- Stiffens the soft 3 mm plastic hull of a survey boat near the middle of an 878 mm bay, and supports an instrument shelf and a bilge pump.
- Datum: centre line at the height of the hull's upper edge; z up.
- The hull's inside is at z = -195 on the centre line, 145 mm out at z = -105, and 167 mm out at z = -15.
- The shelf, 12 mm thick with its top at z = -145, butts against the forward face. It carries a 9 kg instrument and about 1.2 kg of electronics.
- The pump hangs on the after face by two 3.5 mm screws at y = ±36, z = -130.
- Cables cross at z = -40 and above, up to 85 mm from the centre line.
- Bilge water must reach the pump from both sides.
- Wet, salty air; 20 a year.

A full bulkhead would be stiffer, but it would block the cables and need glands. I make a U instead: a web across the bottom and an arm up each side.

The web's top is at z = -105. That is 40 mm above the shelf, so the shelf's whole edge has a face to be bonded to, and the pump's screws at -130 land in solid wood. The arms follow the hull up to z = -15. They are 32 mm wide at the top and about 40 mm at the root, where they bend most, and the corner there is rounded to 15 mm.

The material is 12 mm marine plywood, routed to the hull's inside and set in epoxy. It is light, it glues well, and a change of outline costs no tool. A 12 mm radius cut out at the keel lets the water through. The pump's screws have 2.6 mm pilot holes.

The epoxy that the frame is set in seals only its edge on the hull. The keel cut-out, the free edges, the faces and the pilot holes would stay bare, and bilge water would soak in there and rot the plywood. So I seal all of these with two coats of epoxy before the frame is set in, and sand the coats where the shelf and the epoxy along the hull bond to them. The pilot holes are kept open while the coats set. The threads of the pump's screws cut through the coat, so the screws go in with marine sealant.

The model, in CadQuery:

```python
"""Half frame, lying flat: x runs across the boat from the centre line, y is the brief's z, and the after face is on top, at z = 0."""

import math
import cadquery as cq

SIDES = (1, -1)  # port, starboard
WALL = 3
BOND = 0.1  # glue line
RUN_OUT = 30
HULL_ROWS = [  # under water
    (0, -112, 218, 0.8, 0.82, 0.05), (300, -150, 216, 0.8, 0.84, 0.05), (600, -181, 214, 0.82, 0.85, 0.05), (900, -197, 212, 0.85, 0.86, 0.05),
    (1200, -200, 208, 0.85, 0.86, 0.05), (1510, -200, 197, 0.8, 0.84, 0.06), (1800, -198, 181, 0.66, 0.78, 0.1), (2050, -184, 151, 0.5, 0.7, 0.18),
    (2225, -157, 112, 0.42, 0.64, 0.25), (2323, -118, 85, 0.4, 0.62, 0.28), (2381, -65, 60, 0.4, 0.62, 0.3), (2416, -2, 36, 0.4, 0.62, 0.3), (2424, 16, 28, 0.4, 0.62, 0.3)]
PILOT = 2.6
PLY = 12  # sealed with two coats of epoxy, pilot holes too, before the frame is set in
BULKHEADS = (330, 1300, 2190)  # their after faces
HALF_FRAME, HALF_FRAME_TOP, HALF_FRAME_WIDE, HALF_FRAME_WEB, LIMBER_R = 1806, -15, 32, -105, 12
PUMPS = [(BULKHEADS[1], -195, -79), (HALF_FRAME, -192, -58)]
PUMP_SCREWS = 36
PUMP_SCREW_Z = 62


def fair(rows, x):
    """The row at x, on smooth curves through all rows."""
    k = max(0, min(len(rows) - 2, sum(r[0] <= x for r in rows) - 1))

    def slope(i, j):
        a, b, c = rows[max(i - 1, 0)], rows[i], rows[min(i + 1, len(rows) - 1)]
        if a is b or b is c:
            return (c[j] - a[j]) / (c[0] - a[0])
        return ((b[j] - a[j]) * (c[0] - b[0]) / (b[0] - a[0]) + (c[j] - b[j]) * (b[0] - a[0]) / (c[0] - b[0])) / (c[0] - a[0])

    step = rows[k + 1][0] - rows[k][0]
    t = (x - rows[k][0]) / step
    return [(1 + 2 * t) * (1 - t) ** 2 * rows[k][j] + t * (1 - t) ** 2 * step * slope(k, j) + t * t * (3 - 2 * t) * rows[k + 1][j] + t * t * (t - 1) * step * slope(k + 1, j) for j in range(1, 6)]


def skin_point(rows, x, s, depth=0):
    """A point of the section at x, depth under the skin; s runs from 0 on the centre line to 1 past the sheer."""
    way = math.copysign(1, rows[0][1])

    def on(x, s):
        top, half, a, c, q = fair(rows, x)
        b1, b2, b3 = 3 * s * (1 - s) ** 2, 3 * s * s * (1 - s), s**3
        return cq.Vector(x, half * (a * b1 + c * b2 + b3), top - (top + way * RUN_OUT) * (q * b2 + b3))

    at = x
    for _ in range(6 if depth else 1):
        inward = (on(at + 0.1, s) - on(at - 0.1, s)).cross(on(at, s + 1e-4) - on(at, s - 1e-4)).normalized() * -way
        point = on(at, s) + inward * depth
        at += x - point.x
    return cq.Vector(x, point.y, point.z)


def inside(rows, x, s, glue=2 * BOND):
    """Where a bonded piece meets the shell."""
    return skin_point(rows, x, s, WALL + glue)


def reach(rows, x, passed, glue=2 * BOND):
    """The s at which the inside of the section at x first meets the condition."""
    low, high = 0, 1
    for _ in range(18):
        middle = (low + high) / 2
        low, high = (low, middle) if passed(inside(rows, x, middle, glue)) else (middle, high)
    return high


def panel_edge(rows, aft, first=0, last=1, arcs=12, glue=2 * BOND):
    """Points (y, z) on the smaller of the sections at an upright panel's two faces, from s = first to last."""
    faces = (aft, aft + PLY)

    def inner(s):
        near, far = (inside(rows, x, s, glue) for x in faces)
        return (near if (far - near).dot(skin_point(rows, aft, s) - near) > 0 else far).toTuple()[1:]

    return [inner(first + (last - first) * k / (2 * arcs)) for k in range(2 * arcs + 1)]


def pump_screws(number):
    return [(side * PUMP_SCREWS, PUMPS[number][1] + PUMP_SCREW_Z) for side in SIDES]


def half_frame():
    """It stiffens the long fore bay, and carries the instrument shelf and the fore pump."""
    edge = panel_edge(HULL_ROWS, HALF_FRAME, last=reach(HULL_ROWS, HALF_FRAME, lambda p: p.z > HALF_FRAME_TOP))
    horn, top = edge[-1][0] - HALF_FRAME_WIDE, edge[-1][1]
    corners = [(horn, top), (horn - HALF_FRAME_WIDE, HALF_FRAME_WEB)]

    side = cq.Workplane("XY").moveTo(*edge[0])
    for k in range(0, len(edge) - 2, 2):
        side = side.threePointArc(edge[k + 1], edge[k + 2])
    side = side.lineTo(*corners[0]).lineTo(*corners[1]).lineTo(0, HALF_FRAME_WEB).close().extrude(-PLY)

    upper, lower = (cq.selectors.NearestToPointSelector((x, y, -PLY / 2)) for x, y in corners)
    side = side.edges("|Z").edges(upper + lower).fillet(15)

    return side.mirror("YZ", union=True).pushPoints([edge[0]]).hole(2 * LIMBER_R)


pilots = pump_screws(1)

result = half_frame().pushPoints(pilots).hole(PILOT)
```
